This gear is also the crank that carries a walker's leg. Forty a year, four per walker; one design must fit above and below the pinion on both sides.

Heights are from the gear's inner face, which runs 0.8 mm off the frame.

- Pinion: 21 teeth, module 1, 20°, at 31.59 mm centres, 7 mm wide, turning the gear at half its speed.
- Axle: ball bearing 3 x 10 x 4 mm, from 1.2 to 5.2 mm, with a screw head 1.65 mm high on top. Its inner ring rests on a 5.5 mm hexagon post from the frame side.
- Leg pin: a brass hexagon post, 5.5 across flats, from 2.2 to 12.2 mm. Its screw comes from the inner side, with a flange 6.9 mm across and a head 1.65 mm high.
- The leg sweeps past at 7.4 mm.
- A 1.75 mm timing pin enters on the crank's line, 16 mm from the axle, on whichever side is nearer the pinion: the crank's or the opposite one. A tooth is centred on the crank.

The pin carries up to 1.7 N in walking. If the foot is caught with the cranks upright and the motor stalls, the sole takes 7.4 N. The upper pin is as far above the lower one as the sole is below it, so the lower pin carries 15 N, the upper one 7.4 N the other way, and the lower gear's teeth 7 N. The leg should step about 20 mm.

Half speed from 21 teeth means 42, which makes the gear 44 mm across. A 20 mm step needs a 10 mm crank. That is also about the least that fits: between the screw-head pocket and the bearing seat 1.35 mm of wall remains, and at 9 mm it would be 0.35 mm.

The bearing drops into a 10.2 mm seat against a 1.2 mm lip. The lip is open to 8.8 mm, so it touches only the outer ring and lets the frame's post through. The seat is deep enough to sink the axle screw's head below the face that the leg sweeps.

A hexagon socket keys the pin's post over 4.8 mm. The pocket behind it keeps the screw head 0.55 mm inside the inner face.

Two timing holes lie on the crank line, one each side of the axle, so the same gear works above and below the pinion. Four windows take out about 30% of the disc.

It is a PLA print, made flat with the seat upward. The inner tooth ends are chamfered 0.3 mm to slide into mesh.

The model, in CadQuery:

```python
"""Crank gear. Inner face on z = 0, crank on +x."""

import math
import cadquery as cq

MODULE = 1
PRESSURE_ANGLE = 20
GEAR_TEETH = 42
TOOTH_THINNING = 0.1  # on each wheel, for backlash
ROOT_R = 0.3
GEAR_T = 7
CRANK = 10
WINDOW_R = 12.5
WINDOW_W = 9
WINDOW_ARCS = ((48, 11), (119, 32))  # start and sweep from the crank, mirrored about it
GEAR_LIP = 1.2  # behind the bearing
PIN_POCKET = 2.2  # for the crank pin's head
TOOTH_LEAD = 0.3  # chamfer on the tooth ends that slide into mesh
PUSH_FIT = 0.2  # on a printed seat or socket, which comes out 0.1 to 0.2 small
TIMING_HOLE = 2
GEAR_TIMING_R = 16
EDGE = 0.4  # bed edges and lead-ins
M3_AF = 5.5
SOCKET_AF = M3_AF + PUSH_FIT
PIN_HEAD_D = 6.9
GEAR_BEARING_D = 10
SHOULDER_D = 8.8


def polar(r, angle):
    return cq.Vector(r * math.cos(math.radians(angle)), r * math.sin(math.radians(angle)), 0)


def spur_outline(teeth):
    """Spur gear with a tooth on +x; each flank is two tangent arcs through four points of the involute."""
    pitch_r = MODULE * teeth / 2
    alpha = math.radians(PRESSURE_ANGLE)
    base_r, tip_r, root_r = pitch_r * math.cos(alpha), pitch_r + MODULE, pitch_r - 1.25 * MODULE
    half_at_base = (math.pi * MODULE / 2 - TOOTH_THINNING) / (2 * pitch_r) + math.tan(alpha) - alpha

    def flank(r):
        roll = math.acos(min(base_r / r, 1))
        return math.degrees(half_at_base - math.tan(roll) + roll)

    def arc(r, start, end):
        return cq.Edge.makeThreePointArc(polar(r, start), polar(r, (start + end) / 2), polar(r, end))

    step = 360 / teeth
    tooth = []
    for way in (-1, 1):
        root, *upper = [polar(r, way * flank(r)) for r in (root_r, pitch_r, pitch_r + MODULE / 2, tip_r)]
        addendum = cq.Edge.makeThreePointArc(*upper)
        tooth += [addendum, cq.Edge.makeTangentArc(upper[0], addendum.tangentAt(0) * -1, root)]
    tooth.append(arc(tip_r, -flank(tip_r), flank(tip_r)))
    tooth.append(arc(root_r, flank(root_r), step - flank(root_r)))

    axis = cq.Vector(0, 0, 0), cq.Vector(0, 0, 1)
    edges = [edge.rotate(*axis, k * step) for k in range(teeth) for edge in tooth]
    outline = cq.Face.makeFromWires(cq.Wire.assembleEdges(edges))
    roots = [v for v in outline.Vertices() if v.Center().Length < root_r + 0.01]
    return outline.fillet2D(ROOT_R, roots).outerWire()


def window(start, sweep_angle):
    """Round-ended slot along an arc about the gear's axis."""
    end, middle = start + sweep_angle, start + sweep_angle / 2
    inner_r, outer_r = WINDOW_R - WINDOW_W / 2, WINDOW_R + WINDOW_W / 2
    first = polar(inner_r, start)
    return (
        cq.Workplane("XY")
        .moveTo(first.x, first.y)
        .threePointArc(polar(inner_r, middle), polar(inner_r, end))
        .threePointArc(polar(WINDOW_R, end) + polar(WINDOW_W / 2, end + 90), polar(outer_r, end))
        .threePointArc(polar(outer_r, middle), polar(outer_r, start))
        .threePointArc(polar(WINDOW_R, start) + polar(WINDOW_W / 2, start - 90), first)
        .close()
        .extrude(GEAR_T)
    )


def rims(part, diameter, z):
    """The round edges of that diameter at height z."""
    return [
        e
        for e in part.edges("%CIRCLE").vals()
        if abs(2 * e.radius() - diameter) < 0.01 and abs(e.Center().z - z) < 0.01
    ]


gear = cq.Workplane("XY").add(spur_outline(GEAR_TEETH)).toPending().extrude(GEAR_T)
gear = gear.faces("<Z").edges().chamfer(TOOTH_LEAD)

for start, sweep_angle in WINDOW_ARCS:
    slot = window(start, sweep_angle)
    gear = gear.cut(slot).cut(slot.mirror("XZ"))

gear = (
    gear.faces(">Z")
    .workplane(origin=(0, 0, GEAR_T))
    # seat and shoulder for bearing 623
    .cboreHole(SHOULDER_D, GEAR_BEARING_D + PUSH_FIT, GEAR_T - GEAR_LIP)
    # the one nearer the pinion is pinned
    .pushPoints([(GEAR_TIMING_R, 0), (-GEAR_TIMING_R, 0)])
    .hole(TIMING_HOLE)
)

# keys the crank pin's post
socket = cq.Workplane("XY").center(CRANK, 0).polygon(6, SOCKET_AF / math.cos(math.pi / 6)).extrude(GEAR_T)
# the pin's flange stops on this pocket's roof
pocket = cq.Workplane("XY").center(CRANK, 0).circle((PIN_HEAD_D + PUSH_FIT) / 2).extrude(PIN_POCKET)
gear = gear.cut(socket).cut(pocket)

gear = gear.newObject(
    rims(gear, GEAR_BEARING_D + PUSH_FIT, GEAR_T) + rims(gear, PIN_HEAD_D + PUSH_FIT, 0)
).chamfer(EDGE)

result = gear
```
